- Carries a press screw's thrust bearings and passes their force to the barrel.
- Datum: rear face z = 0 on the screw's axis, z toward the barrel.
- Bearings: four, 62 mm outside and 15 mm wide, outer rings 50 mm inside. Behind them sits a 52 x 7 mm shaft seal.
- Rear plate, 10 mm thick: 70 mm bore, M8 screws at (±44, ±44), 6 mm dowel at (0, −47).
- Barrel, 110 mm square with a 90 mm bore: register 91 mm, 8 mm deep; M8 threads 21 mm deep at (±47, ±28.5) and (±28.5, ±47); 4 mm dowel at (51.5, 0).
- Bearing cover: 61.9 mm spigot, 2.5 mm long, which must clamp the rings before its face seats; six M5 screws on a 76 mm circle.
- Load: 30 kN toward the rear, and 30 kN forward if the ram jams on its return.
- Oil mist; 200 a year.

The 60 mm bearing stack would make a long block if it all stood behind the barrel. So the square body is only 45 mm high, and an 88 mm boss carries the rest of the bearing bore 25 mm into the barrel.

The bearings stand on a solid shoulder at z 8. With the 5 mm spigot behind it, 13 mm of metal resists shear: 30,000 / (π x 62 x 13) = 12 MPa. The ring presses on the shoulder at about 38 MPa. 7075 takes both easily and keeps the block light.

The boss ends 2 mm above the stack, so the cover's 2.5 mm spigot clamps with a 0.5 mm gap left. The barrel's M8 heads sink 19 mm, which leaves 26 mm under them and only 1 mm of unloaded wall outside.

It is milled from a block. The bearing seat and the 90.96 mm register are cut in one set-up, so the screw runs true to the barrel. Then it is anodised.

The model, in build123d:

```python
"""Bearing housing."""

import math
from build123d import *

UP = (0, 0, 1)
DOWN = (0, 0, -1)


def circle(d, *angles):
    """Places on a bolt circle."""
    return [(d / 2 * math.cos(math.radians(a)), d / 2 * math.sin(math.radians(a))) for a in angles]


def four(x, y, centre=(0, 0)):
    """The corners of a rectangle."""
    return [(centre[0] + i * x, centre[1] + j * y) for i, j in ((1, 1), (-1, 1), (-1, -1), (1, -1))]


def level(spots, z):
    return [(x, y, z) for x, y in spots]


PITCH = {3: 0.5, 4: 0.7, 5: 0.8, 6: 1.0, 8: 1.25, 12: 1.75}
TAP_DRILL = {4: 3.3, 5: 4.2, 6: 5.0, 8: 6.8, 12: 10.2}
CLEARANCE = {3: 3.4, 4: 4.5, 5: 5.5, 6: 6.6, 8: 9.0}
COUNTERBORE = {4: 7.5, 5: 9.5, 6: 11.0, 8: 14.0}
HEAD_ROOM = {4: 4.5, 5: 5.5, 6: 6.5, 8: 8.5}  # counterbore depth
DRILL_POINT = 140
RUN_OUT = 3  # pitches of drilled hole under a blind thread
DOWEL_ROOM = 1.5  # drilled hole under a reamed one
LEAD = 0.5  # lead-in chamfer of bores, spigots and dowel holes
PILOT_PLAY = 0.04  # off each spigot
CLAMP_GAP = 0.5  # under a cover, so that its spigot clamps before its face seats
TIGHT = 0.02  # off the reamed hole that holds a dowel
BARREL_W = 110
BARREL_R = 8
REGISTER = 91
REGISTER_H = 7
HOUSING_H, HOUSING_BOSS, HOUSING_SPIGOT, HOUSING_SPIGOT_H, HOUSING_FLOOR = 45, 88, 70, 5, 8
BEARING_D = 62
BEARING_W = 15
BEARINGS = 4
BEARING_OUTER = 50
SEAL_D = 52
SEAL_W = 7
COVER_SPIGOT_H = 2.5
COVER_THREAD = 12
HOUSING_TOP = HOUSING_FLOOR + BEARINGS * BEARING_W + COVER_SPIGOT_H - CLAMP_GAP
COVER_SCREWS = circle(76, *range(0, 360, 60))
HOUSING_SCREWS, HOUSING_THREAD, HOUSING_HEAD_ROOM = four(44, 44), 17, 19
HOUSING_DOWEL = [(0, -47)]
BARREL_SCREWS = four(47, 28.5) + four(28.5, 47)
BARREL_DOWEL, DOWEL_DEPTH = [(51.5, 0)], 7


def corners(points):
    """(diameter, z) points of a turned outline, with a chamfer cut at each point that has a third number."""
    out = []
    for k, (d, z, *size) in enumerate(points):
        if not size:
            out.append((d, z))
            continue
        for other in (points[k - 1], points[(k + 1) % len(points)]):
            way = Vector(other[0] / 2 - d / 2, other[1] - z).normalized() * size[0]
            out.append((d + 2 * way.X, z + way.Y))
    return out


def half_section(*points):
    with BuildSketch(Plane.XZ) as section:
        Polygon(*[(d / 2, z) for d, z in corners(points)], align=None)
    return section.sketch


def sink(spots, way, *steps):
    """Round holes at spots, along way; steps are (diameter, depth) from the mouth inward."""
    with BuildPart(mode=Mode.PRIVATE) as cutter:
        bottom = [(0, -steps[-1][1])] if steps[-1][0] else []
        revolve(half_section((0, 0), *[(d, -depth) for d, depth in steps], *bottom), Axis.Z)
    with Locations(*[Plane(origin=spot, z_dir=-Vector(way)) for spot in spots]):
        add(cutter.part, mode=Mode.SUBTRACT)


def point(d):
    return d / 2 / math.tan(math.radians(DRILL_POINT / 2))


def drilled(spots, way, d, depth):
    sink(spots, way, (d, 0), (d, depth))


def bored(spots, way, d, depth, lead=LEAD):
    sink(spots, way, (d + 2 * lead, 0), (d, lead), (d, depth))


def reamed(spots, way, d, depth, lead=LEAD):
    """A blind dowel hole."""
    core, deep = round(d - 0.2, 1), depth + DOWEL_ROOM
    sink(spots, way, (d + 2 * lead, 0), (d, lead), (d, depth), (core, depth), (core, deep), (0, deep + point(core)))


def tapped(spots, way, size, depth):
    """A blind thread."""
    core, deep = TAP_DRILL[size], depth + RUN_OUT * PITCH[size]
    sink(spots, way, (size, 0), (size, depth), (core, depth), (core, deep), (0, deep + point(core)))


def counterbored(spots, way, size, through, room=None):
    room = room or HEAD_ROOM[size]
    sink(spots, way, (COUNTERBORE[size], 0), (COUNTERBORE[size], room), (CLEARANCE[size], room), (CLEARANCE[size], through))


def rounded(points, plane=Plane.XY):
    """A sketch of (x, y) corners, each rounded by its third number."""
    with BuildSketch(plane) as shape:
        Polygon(*[p[:2] for p in points], align=None)
        for x, y, *radius in points:
            if radius:
                fillet(shape.vertices().sort_by_distance((x, y, 0))[0], radius[0])
    return shape.sketch


def rectangle(x0, x1, y0, y1, *radius):
    return [(x0, y0, *radius), (x1, y0, *radius), (x1, y1, *radius), (x0, y1, *radius)]


SQUARE = rectangle(-BARREL_W / 2, BARREL_W / 2, -BARREL_W / 2, BARREL_W / 2, BARREL_R)

spigot, register = HOUSING_SPIGOT - PILOT_PLAY, REGISTER - PILOT_PLAY
with BuildPart() as housing:
    extrude(rounded(SQUARE), HOUSING_H)
    revolve(half_section((0, -HOUSING_SPIGOT_H), (spigot, -HOUSING_SPIGOT_H, LEAD), (spigot, 0), (0, 0)), Axis.Z)
    revolve(half_section((0, HOUSING_H), (register, HOUSING_H), (register, HOUSING_H + REGISTER_H, LEAD), (HOUSING_BOSS, HOUSING_H + REGISTER_H),
                         (HOUSING_BOSS, HOUSING_TOP, LEAD), (0, HOUSING_TOP)), Axis.Z)
    bored([(0, 0, HOUSING_TOP)], DOWN, BEARING_D, HOUSING_TOP - HOUSING_FLOOR)
    bored([(0, 0, -HOUSING_SPIGOT_H)], UP, SEAL_D, SEAL_W)
    drilled([(0, 0, 0)], UP, BEARING_OUTER, HOUSING_FLOOR)
    tapped(level(COVER_SCREWS, HOUSING_TOP), DOWN, 5, COVER_THREAD)
    counterbored(level(BARREL_SCREWS, 0), UP, 8, HOUSING_H, HOUSING_HEAD_ROOM)
    tapped(level(HOUSING_SCREWS, 0), UP, 8, HOUSING_THREAD)
    reamed(level(HOUSING_DOWEL, 0), UP, 6 - TIGHT, DOWEL_DEPTH)
    reamed(level(BARREL_DOWEL, HOUSING_H), DOWN, 4 - TIGHT, DOWEL_DEPTH)

result = housing.part
```
